This is the front end of an underwater camera housing: it holds a flat window, 59.85 mm in diameter and 10 mm thick with an O-ring round its edge, flush with the front face, which is the datum. A cover ring, 104 mm outside and 50 mm inside, keeps the window in with eight M4 screws on a 92 mm circle; the camera barrel, 82 mm outside, has its shoulder 29 mm behind the datum and a spigot pointing forward from there, 73.8 mm in diameter for 7 mm with three radial M3 threads 4 mm from the shoulder, then 71.9 mm up to 16 mm, with an O-ring at 12 mm. Outside pressure is 0.4 MPa in salt water, the view must stay open to 50 mm, and 20 are needed a year.

Window seat and barrel socket must be coaxial and smooth for O-rings, so the part is turned from 6061-T6 bar, drilled in a jig and anodised.

At the front a 60 mm bore, 10 mm deep, takes the window. It rests on a lip 2.5 mm thick with a 50 mm opening. The water presses the window on it with 0.4 · π/4 · 60² = 1,130 N, which bends the lip to about 14 MPa.

At the rear the socket starts wide, at 74 mm, where the three screws pass. It narrows over a 3 mm ramp to the 72 mm seal seat, so the barrel's O-ring never rubs over a screw hole. A flange 12 mm thick and 104 mm across holds the cover's M4 threads outside the 82 mm body, so they can be drilled and tapped right through.

The model, in CadQuery:

```python
"""Camera port. Its front face, the datum, lies at z = -149 and looks along -z; the barrel's shoulder meets it at z = -120."""

import cadquery as cq

CLEAR = {3: 3.4, 4: 4.5, 5: 5.5, 6: 6.6, 8: 9, 10: 11, 12: 13}
LEAD_IN = 0.5
CAMERA_BAND_D = 82
CAMERA_SPIGOT_D = 72
CAMERA_SPIGOT = 16
CAMERA_CHIN = -120
CAMERA_FACE = -149
CAMERA_FLANGE_D, CAMERA_PCD, WINDOW_D, WINDOW_T, APERTURE = 104, 92, 60, 10, 50
CAMERA_MOUTH, CAMERA_PILOT, CAMERA_SCREW = 74, 7, 4  # the screws pass a relieved mouth, clear of the O-ring

floor, seat, flange = CAMERA_CHIN - CAMERA_SPIGOT - 0.5, CAMERA_FACE + WINDOW_T, CAMERA_FACE + 12

port = (
    cq.Workplane("XZ")
    # The O-ring's seat, a ramp, and the relief that the screws pass, out to the mouth
    .moveTo(CAMERA_SPIGOT_D / 2, floor)
    .lineTo(CAMERA_SPIGOT_D / 2, CAMERA_CHIN - CAMERA_PILOT - 3)
    .lineTo(CAMERA_MOUTH / 2, CAMERA_CHIN - CAMERA_PILOT)
    .lineTo(CAMERA_MOUTH / 2, CAMERA_CHIN - LEAD_IN)
    .lineTo((CAMERA_MOUTH + 1) / 2, CAMERA_CHIN)
    # Band and flange
    .lineTo(CAMERA_BAND_D / 2, CAMERA_CHIN)
    .lineTo(CAMERA_BAND_D / 2, flange)
    .lineTo(CAMERA_FLANGE_D / 2 - 1, flange)
    .lineTo(CAMERA_FLANGE_D / 2, flange - 1)
    .lineTo(CAMERA_FLANGE_D / 2, CAMERA_FACE + LEAD_IN)
    .lineTo(CAMERA_FLANGE_D / 2 - LEAD_IN, CAMERA_FACE)
    # Window seat and aperture
    .lineTo(WINDOW_D / 2 + 1, CAMERA_FACE)
    .lineTo(WINDOW_D / 2, CAMERA_FACE + 1)
    .lineTo(WINDOW_D / 2, seat)
    .lineTo(APERTURE / 2, seat)
    .lineTo(APERTURE / 2, floor)
    .close()
    .revolve(360, (0, 0, 0), (0, 1, 0))
)

bezel_holes = (
    cq.Workplane("XY", origin=(0, 0, CAMERA_FACE))
    .polarArray(CAMERA_PCD / 2, 0, 360, 8)
    .circle(4 / 2)
    .extrude(flange - CAMERA_FACE)
)
port = port.cut(bezel_holes)

camera_port_hole = (
    cq.Workplane("YZ", origin=(CAMERA_MOUTH / 2 - 0.5, 0, CAMERA_CHIN - CAMERA_SCREW))
    .circle(CLEAR[3] / 2)
    .extrude((CAMERA_BAND_D - CAMERA_MOUTH) / 2 + 0.7)
)
for angle in (270, 30, 150):
    port = port.cut(camera_port_hole.rotate((0, 0, 0), (0, 0, 1), angle))

result = port
```
